Two bare copper bars share out the drone's lift current, 44.4 V and up to 240 A. Someone will drop a screwdriver on them, so they need a cover that comes off for service.

Datum: z from the tray's top, x from the middle, y aft from the front bar's centre line. Bar tops are at z = 15 (y = 0) and z = 31 (y = 26). Lugs reach x = ±52 and forward to y = -22; the highest lug barrel reaches z = 39. Cables 6 mm thick leave both ends of each bar, with axes at z = 19 and 35. Two more from each bar leave forwards at x = ±8, at the same heights, and bend 8 mm towards +x on their way to a switch at y = -58. Two 8 mm posts at x = ±19, y = 41 end at z = 42 and take 2.9 mm tapping screws. 60 a year.

The cover has to insulate and keep metal away from the bars, and carries no load. Sintered PA12 with a 1.2 mm wall does that without a mould.

It is a plain hood, 110 × 76 mm, whose roof rests on the two posts at z = 42. That leaves 3 mm over the highest lug and nearly 2 mm beyond the lugs at each end. The skirt stops 1 mm above the tray, so the roof always seats first.

Each cable passes a slot that is open at the bottom, so the hood lifts straight off with the cables in place. The end walls have slots 10 mm wide, up to z = 24 for the front bar and z = 40 for the rear one, 2 mm above the cables. The four forward cables share one opening from x = -14 to 18, set towards the side to which they bend. Left open, it would fail to keep metal out: it is 32 mm wide and 39 mm high, the front bar's lugs end 5 mm behind it, and a screwdriver that slips in between the cables could bridge the lugs of both bars. So a 48 × 41 mm sheet of 1 mm neoprene is glued inside the front wall over the opening, with two slits from its lower edge up to z = 36, at x = -6 and 10, each for one cable from either bar.

The sheet is limp, and a screwdriver can still push it aside. A thin one can also slip in under the cable in a rear end slot and reach lugs of both bars. The wiring's designer is therefore asked to insulate the barrels of all eight lugs: 24 mm of 12 mm heat-shrink tube (3:1) over each covers the 14 mm barrel and 10 mm of cable. The tube may be 1 mm thick once shrunk, which leaves 2 mm under the roof and 1 mm round the cables in the end slots.

The highest bare metal on the front bar is then its screw heads, at z = 15 + 1.5 + 2.8 = 19.3, and the lowest on the rear bar is its underside, at z = 28 and 20 mm further aft. A blade that touches both slopes down towards the front by 8.7 mm in 20, and so meets the tray 19 mm in front of the cover, where a screwdriver's handle has no room. In the end slots, the insulated lugs themselves bar the way. Until the tubes are on, a screwdriver can still short the bars. The program builds the printed hood alone; the model still lacks both the sheet and the tubes. Two 3.2 mm holes in the roof take the screws.

CAD program (CadQuery, mm):

```python
"""Bus cover. A hood over bars and lugs, with a slot for each cable at the ends and one opening for the four in front"""

import cadquery as cq

BUS_PITCH = 26
BUS_STEPS = (12, 28)
BUS_SIZE = (78, 16, 3)
BUS_HOLES = (-30, -8, 8, 30)
BUS_COVER, BUS_COVER_Y, BUS_COVER_T, BUS_COVER_POSTS = (110, 76, 42), 11, 1.2, [(19, 41), (-19, 41)]


def block(x, y, z):
    return cq.Workplane("XY").box(x[1] - x[0], y[1] - y[0], z[1] - z[0], centered=False).translate((x[0], y[0], z[0]))


def plate(at, width, length, radius, low, high):
    return (
        cq.Workplane("XY", origin=(*at, low))
        .rect(width, length)
        .extrude(high - low)
        .edges("|Z")
        .fillet(radius)
    )


LUG_AXIS_Z = 4

(width, length, height), wall = BUS_COVER, BUS_COVER_T
tops = [step + BUS_SIZE[2] + LUG_AXIS_Z + 5 for step in BUS_STEPS]

cover = plate((0, BUS_COVER_Y), width, length, 4, 1, height + wall)
cover = cover.cut(plate((0, BUS_COVER_Y), width - 2 * wall, length - 2 * wall, 4 - wall, 0, height))
for k, top in enumerate(tops):
    cover = cover.cut(block((-width, width), (BUS_PITCH * k - 5, BUS_PITCH * k + 5), (0, top)))
cover = cover.cut(block((BUS_HOLES[1] - 6, BUS_HOLES[2] + 10), (-length, 0), (0, tops[1])))  # a slit neoprene sheet is glued in behind it
cover = cover.faces(">Z").workplane(origin=(0, 0, 0)).pushPoints(BUS_COVER_POSTS).hole(2 * 1.6)

result = cover
```
